One slow shaft in a toy robot's gearbox joins the last gear wheel to the cam that moves all the limbs. It turns at 19 rpm in grease; 300,000 a year.

Positions run forward from the gearbox's joint plane.
- Rear bearing: a blind plastic hole from −10.4 to −7.2 mm.
- Gear wheel: its bore runs from 3.75 to 13.6 mm. The wheel's own hub turns in the front bearing, centred at 9.6 mm.
- Cam: 13.6 to 16.1 mm. Keys between wheel and cam carry the torque.
- A fixed plate begins at 16.4 mm.

Wheel and cam must stay fixed on the shaft and square to it. All bores will be made to your diameter. At worst the cam is pushed sideways with 35 N at 14.9 mm, and the wheel's teeth with 24 N at 6.1 mm.

The keys take the torque, so the shaft only has to keep wheel and cam in line. Taking moments about the front bearing, the rear one gets (35 × 5.3 + 24 × 3.5) / 18.4 = 14.7 N. At the wheel's back face that bends a 3 mm shaft with about 70 MPa, far below what drawn steel carries.

Stiffness decides the diameter. At 3 mm the shaft bends about 0.01 mm between wheel and rear bearing. A 2 mm shaft would bend five times as much and let the wheel lean in its mesh.

A plain pin is then enough: 26.3 mm long, from −10.2 to 16.1 mm, with 0.2 mm chamfers. It ends flush with the cam, 0.3 mm clear of the plate, and 0.2 mm short of the blind hole's bottom.

It is cut and pointed from C10C wire on a heading machine, with almost no waste. The same line knurls the length under wheel and cam, so both press on and hold without glue.

The part in CadQuery (millimetres):

```python
"""Cam shaft. z runs forward from its rear end, which lies 10.2 mm behind the gearbox's joint plane. The knurl is not drawn."""

import cadquery as cq

PIN_CHAMFER = 0.2
CAM_SHAFT_D = 3
CAM_SHAFT_Y = (-10.2, 16.1)
length = CAM_SHAFT_Y[1] - CAM_SHAFT_Y[0]

result = (
    cq.Workplane("XY")
    .circle(CAM_SHAFT_D / 2)
    .extrude(length)
    .faces("<Z or >Z")
    .edges()
    .chamfer(PIN_CHAMFER)
)
```
